The stern of each thruster pod needs a closing piece that carries the propeller shaft. Two per vehicle, 400 a year.

Zero is the pod's end face, 48 mm across; plus is aft.

- **Pod:** bore 43.5 mm for the first 8 mm inside, then 42.5 mm for a 40 x 1.5 O-ring. Two M3 countersunk screws enter radially at -4.5, opposite each other.
- **Motor plate:** seats at -14, spigot 26.9 mm, two M3 screws at 17 mm radius. A coupling and screw heads, 26 mm across, reach to +0.5.
- **Shaft:** 4 mm, in two 4 x 9 x 4 bearings.
- **Seal cartridge:** 12.9 mm across, enters 10 mm deep from the wet end at +64. The shaft's 5 mm collar needs 2 mm more.
- **Guard:** sleeve bore 20.1 mm from +33 to +64, set screw at +48.

Loads are 27 N along the shaft, 250 N sideways at +91, and 0.76 MPa of sea water.

All of this is round about one axis, so it is turned from 6061-T6 bar and anodised black. The wet end is cut first; then the neck runs true in a collet for the spigot and the dry bearing, which keeps both bearings in line.

The spigot has two steps, 43.4 and 42.4 mm. The O-ring thus slides past the screw holes in the wider bore and seals inboard of them. Its groove is 40.2 mm across, which squeezes the cord 23 %.

The bearings sit 27 mm apart between centres, each against its own shoulder. The wet one lies 12 mm in, just behind the cartridge and the shaft's collar. A 27 mm chamber takes the plate's spigot and clears the coupling.

The neck is 20 mm across, with a groove 17.6 mm across for the guard's screw. There the side load gives 250 x 43 / 499 = 22 MPa. A curved flank leads from the pod's 48 mm down to 27 mm.

CAD program (OpenSCAD, mm):

```openscad
// Tail cone. Its z runs aft; the pod's end face, the brief's zero, lies at z = 165.

$fn = 96;
eps = 0.01;

lead_in = 0.4;  // chamfer on ends and mouths
edge_break = 0.2;  // on the seams' edges, which a hand meets
pod_end_y = 165;
pod_end_d = 48;
cone_y = 151;
cone_play = 0.1;
cone_step_y = 157;
cone_screw_y = 160.5;
cone_seal_d = 42.5;
cone_pilot_d = 43.5;
cone_groove = 40.2;
cone_groove_y = 152.6;
groove_w = 2.1;
neck_y = 198;
neck_root_d = 27;
neck_d = 20;
cone_end_y = 229;
chamber_d = 27;
cone_chamber_y = 186;
guard_screw_y = 213;
neck_groove = 17.6;  // takes the tip of the guard's screw
neck_groove_w = 2.7;
bearing_d = 9;  // 684 in an N7 seat
bearing_seat = 8.99;
bearing_w = 4;
bearing_way = 7.6;
seat_d = 13;
wet_bearing_depth = 12;
plate_screw_r = 17;

// Points of the arc from a to b that bulges to the right of the way there.
function arc(a, b, r, n = 24) =
    let (
        chord = b - a,
        l = norm(chord),
        centre = (a + b) / 2 + sqrt(r * r - l * l / 4) * [-chord.y, chord.x] / l,
        from = atan2(a.y - centre.y, a.x - centre.x),
        to = atan2(b.y - centre.y, b.x - centre.x)
    )
    [for (i = [1:n]) let (t = from + (to - from) * i / n) centre + r * [cos(t), sin(t)]];

function flat(p) = [p[0] / 2, p[1]];

// Solid about z from [diameter, z] corners; a third number is the radius of the arc that leads to that corner.
module lathe(points) {
    rotate_extrude()
        polygon([
            for (i = [0:len(points) - 1])
                each (len(points[i]) > 2
                    ? arc(flat(points[i - 1]), flat(points[i]), points[i][2])
                    : [flat(points[i])])
        ]);
}

// The room of a blind tapped hole: the thread, the core hole beyond it and the drill's point.
module tapped(d, pitch, thread, depth) {
    core = d - pitch;
    lathe([[0, -eps], [d, -eps], [d, thread], [core, thread], [core, depth], [0, depth + 0.3 * core]]);
}

function pair(middle, pitch) = [middle - pitch / 2, middle + pitch / 2];

// The bore from the wet end at z inward: cartridge seat, room for the shaft's collar, bearing seat.
function wet_end(z) =
    let (bearing = z - wet_bearing_depth)
    [
        [seat_d + 0.8, z], [seat_d, z - 1.2], [seat_d, bearing],
        [bearing_d + 0.6, bearing], [bearing_seat, bearing - 0.3],
        [bearing_seat, bearing - bearing_w], [bearing_way, bearing - bearing_w]
    ];

function dry_end(z) = [
    [bearing_way, z + bearing_w], [bearing_seat, z + bearing_w],
    [bearing_seat, z + 0.3], [bearing_d + 0.6, z]
];

cone_land = cone_seal_d - cone_play;
cone_pilot = cone_pilot_d - cone_play;
cone_spigot = [
    [cone_land - 2 * lead_in, cone_y], [cone_land, cone_y + lead_in],
    [cone_land, cone_groove_y], [cone_groove, cone_groove_y],
    [cone_groove, cone_groove_y + groove_w], [cone_land, cone_groove_y + groove_w],
    [cone_land, cone_step_y], [cone_pilot, cone_step_y + 0.5], [cone_pilot, pod_end_y],
    [pod_end_d - 2 * edge_break, pod_end_y], [pod_end_d, pod_end_y + edge_break]
];
neck_groove_y = pair(guard_screw_y, neck_groove_w);
cone_tail = [
    [neck_root_d, neck_y, 90], [neck_d, neck_y],
    [neck_d, neck_groove_y[0]], [neck_groove, neck_groove_y[0]],
    [neck_groove, neck_groove_y[1]], [neck_d, neck_groove_y[1]],
    [neck_d, cone_end_y - lead_in], [neck_d - 2 * lead_in, cone_end_y]
];

module cone_taps() {
    for (x = [-plate_screw_r, plate_screw_r])
        translate([x, 0, cone_y])
            tapped(3, 0.5, 7, 9);
    for (s = [-1, 1])
        translate([0, s * cone_pilot / 2, cone_screw_y])
            rotate([s * 90, 0, 0])
                tapped(3, 0.5, 4.5, 5.5);
}

difference() {
    lathe(concat(
        cone_spigot,
        cone_tail,
        wet_end(cone_end_y),
        dry_end(cone_chamber_y),
        [
            [chamber_d, cone_chamber_y],
            [chamber_d, cone_y + lead_in],
            [chamber_d + 2 * lead_in, cone_y]
        ]
    ));
    cone_taps();
}
```
